A camera behind an underwater vehicle's dome tilts 70° up and down in this part, in dry air. Datum is the tilt axis at mid-width, x sideways. Fixed arms stand at x = 20.8 and −20.3 mm. On the plus side a servo's fixed 11.6 mm boss ends at x = 20, and its 4.8 mm spline, with an M2 thread in the end for the screw that holds this part, at x = 17; its horn, 10 long between end centres, 7 wide and 1.5 mm thick, lies from x = 18 to 19.5 and gives up to 0.18 N m. On the minus side a 3 mm pin reaches to x = −16.5. Two 4 mm pegs stand 3.2 mm in from that arm, at 22 mm radius and 82.5° either side of straight back. The camera board is 32 mm square with holes on 28 × 28 mm, its back 9.6 mm behind the axis. 40 a year.

The part is a small U with a horn pocket, posts and a stop finger, all facing different ways. Sintered PA12 gives that in one piece without a mould.

The cheeks are 3.2 mm thick and 39.4 mm apart outside, which leaves 0.6 mm to one arm, 1.1 mm to the other and only 0.3 mm to the servo's boss. Four posts carry the board, with pilot holes for 2.2 mm screws, and a 12 mm hole in the back lets the lead out.

Printed spline teeth would be too fine, so the bore is plain and the servo's horn drives a pocket of its own shape. At stall the horn's tip pushes with 0.18 / 0.010 = 18 N, which the pocket wall carries easily.

A 4 mm finger points straight back at 22 mm radius. It meets a peg when their centres are 4 mm apart, which is 10.4° before the peg: at 72°, just beyond the working range.

CAD program (FreeCAD, mm):

```python
"""Camera cradle."""

import FreeCAD as App
import Part
from FreeCAD import Vector

CLEAR = {2: 2.4, 3: 3.4, 4: 4.5, 5: 5.5, 6: 6.6, 8: 9, 10: 11, 12: 13.5}
PILOT = {2.2: 1.7, 2.9: 2.3, 4.2: 3.3}  # for thread-forming screws
BOARD_T = 1.6
CRADLE_HALF = 19.7
CRADLE_WALL = 3.2
CRADLE_BACK = 13
CAMERA_HOLES = 28
CAMERA_Y = 8
SERVO_UP = 6.8
SERVO_BOSS_H = 4
SPLINE_D = 4.8
SPLINE_H = 3
HORN_L, HORN_W, HORN_T, HORN_GAP = 10, 7, 1.5, 0.5  # the servo's arm, and its gap to the case
SERVO_X = 30.8  # underside of the ears
PIVOT_D = 3
STOP_R = 22
STOP_D = 4

X, Y = Vector(1, 0, 0), Vector(0, 1, 0)


def band(x, start, end, width):
    """A strip of even width along a line, with round ends."""
    r = width / 2
    a, b = Vector(x, start, -r), Vector(x, end, -r)
    c, d = Vector(x, end, r), Vector(x, start, r)
    return Part.Face(Part.Wire([
        Part.LineSegment(a, b).toShape(),
        Part.Arc(b, Vector(x, end + r, 0), c).toShape(),
        Part.LineSegment(c, d).toShape(),
        Part.Arc(d, Vector(x, start - r, 0), a).toShape(),
    ]))


def side_wall(low):
    """A side of the cradle, rounded at the front."""
    corners = [(-6, 6), (back, 7), (back, -7), (-6, -6), (-6, 6)]
    face = Part.Face(Part.makePolygon([Vector(low, y, z) for y, z in corners]))
    wall = face.extrude(X * CRADLE_WALL)
    front = [e for e in wall.Edges if e.BoundBox.YMax < -5.9 and e.BoundBox.XLength > 1]
    return wall.makeFillet(5, front)


inner, back, spline_end = CRADLE_HALF - CRADLE_WALL, CRADLE_BACK + 3, SERVO_X - SERVO_UP - SERVO_BOSS_H - SPLINE_H
camera_points = [(x, z) for x in (-CAMERA_HOLES / 2, CAMERA_HOLES / 2) for z in (-CAMERA_HOLES / 2, CAMERA_HOLES / 2)]
camera_front = CAMERA_Y + BOARD_T

cradle = Part.makeBox(2 * inner, back - CRADLE_BACK, 2 * (inner + 1), Vector(-inner, CRADLE_BACK, -inner - 1))
solids = [side_wall(low) for low in (inner, -CRADLE_HALF)]
# finger that meets the stops
solids.append(band(-CRADLE_HALF, back - 2, STOP_R, STOP_D).extrude(X * CRADLE_WALL))
solids.append(Part.makeCylinder(5, 2, Vector(spline_end - 2, 0, 0), X))
for x, z in camera_points:
    solids.append(Part.makeCylinder(2.4, CRADLE_BACK + 1 - camera_front, Vector(x, camera_front, z), Y))
cradle = cradle.multiFuse(solids).removeSplitter()

cuts = [
    Part.makeCylinder((SPLINE_D + 0.3) / 2, SPLINE_H, Vector(spline_end, 0, 0), X),
    Part.makeCylinder(CLEAR[2] / 2, 2, Vector(spline_end - 2, 0, 0), X),
    # pocket that the servo's horn drives
    band(spline_end + SPLINE_H - HORN_GAP - HORN_T - 0.2, 0, HORN_L, HORN_W + 0.3).extrude(X * CRADLE_WALL),
    Part.makeCylinder(PIVOT_D / 2 + 0.15, CRADLE_WALL, Vector(-CRADLE_HALF, 0, 0), X),
    Part.makeCylinder(6, 3, Vector(0, CRADLE_BACK, 0), Y),
]
for x, z in camera_points:
    cuts.append(Part.makeCylinder(PILOT[2.2] / 2, 8, Vector(x, camera_front, z), Y))
for tool in cuts:
    cradle = cradle.cut(tool)

result = cradle.removeSplitter()
Part.show(result)
```
